A 16 kg battery lies in the back of our robot, and two identical straps hold it down. Please design the strap; we need 4,000 a year.

The battery is 170 mm from front to back and 158 mm high. It stands on a flat steel tray, and the strap lands on the same surface. M6 threads lie under the tray 103 mm either side of the battery's centreline.

Two foam cushions, 40 x 24 x 5 mm, sit between strap and battery, 60 mm either side of the centreline. They should end up squeezed by about 30%.

Reckon with an upward jerk of twice the battery's weight, 160 N per strap. A resistor stands 115 mm from the centreline on one side, and the space ends 175 mm above the tray.

The job is a hoop with two feet, which suits flat strip: 28 x 2 mm DC01, punched and bent on the strip bender, then zinc plated. No sheet is wasted and the holes come in the same run.

The inside is 170.6 mm wide, 0.3 mm clear of the battery each side, so the strap also keeps it from sliding. Under the top there are 161.5 mm, which leaves 3.5 mm for the 5 mm foam. The foam takes up the battery's height tolerance.

Each foot must carry 80 N. With 16.7 mm from the leg's middle to the screw that is 1,340 Nmm, or 95 MPa across the 7 mm hole, well within mild steel.

The 28 mm width holds the 24 mm cushions. The 7 mm holes give the M6 screws some play, and the feet end at 114 mm, just short of the resistor.

The part in CadQuery (millimetres):

```python
"""Battery strap."""

import cadquery as cq

BATTERY_SIZE = (170, 370, 158)
TRAY_T = 2
STRAP_BOLTS = 206
CUSHION_FITTED = 3.5

half_top = BATTERY_SIZE[0] / 2 + 1.3
half_foot = STRAP_BOLTS / 2 + 11
height = BATTERY_SIZE[2] + CUSHION_FITTED + TRAY_T
t = TRAY_T
width = 28

outside = half_top + t / 2
inside = half_top - t / 2

strip = (
    cq.Workplane("XZ")
    .polyline([
        (-half_foot, 0),
        (-inside, 0),
        (-inside, height - t),
        (inside, height - t),
        (inside, 0),
        (half_foot, 0),
        (half_foot, t),
        (outside, t),
        (outside, height),
        (-outside, height),
        (-outside, t),
        (-half_foot, t),
    ])
    .close()
    .extrude(width / 2, both=True)
)

# bends with an inner radius of t
strip = (
    strip.edges("|Y")
    .filter(lambda e: abs(e.Center().x) < half_top + t and t / 2 < e.Center().z < height - t / 2)
    .fillet(t)
)
strip = (
    strip.edges("|Y")
    .filter(lambda e: abs(e.Center().x) < half_top + t and not t / 2 < e.Center().z < height - t / 2)
    .fillet(2 * t)
)

# screws
result = (
    strip.copyWorkplane(cq.Workplane("XY", origin=(0, 0, t)))
    .pushPoints([(-STRAP_BOLTS / 2, 0), (STRAP_BOLTS / 2, 0)])
    .hole(7)
)
```
